The fin of a small target aircraft is a bent frame of 10 mm tube, open at the bottom, and it needs a member across its foot. The frame's two upright legs are parallel, with their axes 283 mm apart; the new member meets the rear one 26 mm lower than the front one, and all three lie in one plane. Doped cloth on both faces ends here and pulls the member upward with about 1 N for each millimetre of length. It is welded in place, then painted, and works in rain and salt air. Production is 4,800 fins a year.

Cloth tension bends this rib like an evenly loaded beam. Over a free length of 274 mm it gives 9.4 N m, even if the welds are taken as pins. A 10 x 1 mm tube has a section modulus of 58 mm³, so the stress is 162 MPa, under half the yield of S355.

Ten millimetres is also the frame's own size, so the cloth runs from frame to rib without a step.

Tubes of equal size are awkward to join: a full notch would run out into two thin horns beside the upright, which burn away in welding. The ends are therefore cut off 2 mm short of the uprights' axes before the 10 mm notches are made. Both notches are turned by the rib's slope of 5.2 degrees. The tube is sawn and notched in a jig.

CAD program (OpenSCAD, mm):

```openscad
// Fin root rib.

$fn = 96;

STERN_Y = 2555;
TAIL_D = 10;
TAIL_WALL = 1;
FIN_FRONT = 2272;
FIN_ROOT_Z = [1308, 1282];

blunt = 2;
run = STERN_Y - FIN_FRONT;
drop = FIN_ROOT_Z[0] - FIN_ROOT_Z[1];
length = norm([run, drop]);
lean = atan2(drop, run);

module tube() {
    translate([blunt, 0, 0])
        rotate([90, 0, 90])
            linear_extrude(length - 2 * blunt)
                difference() {
                    circle(d = TAIL_D);
                    circle(r = TAIL_D / 2 - TAIL_WALL);
                }
}

// What is cut from a tube, in its own frame
module notches() {
    for (x = [0, length])
        translate([x, 0, 0])
            rotate([-90, 0, lean])
                cylinder(d = TAIL_D, h = 12 * TAIL_D, center = true);
}

difference() {
    tube();
    notches();
}
```
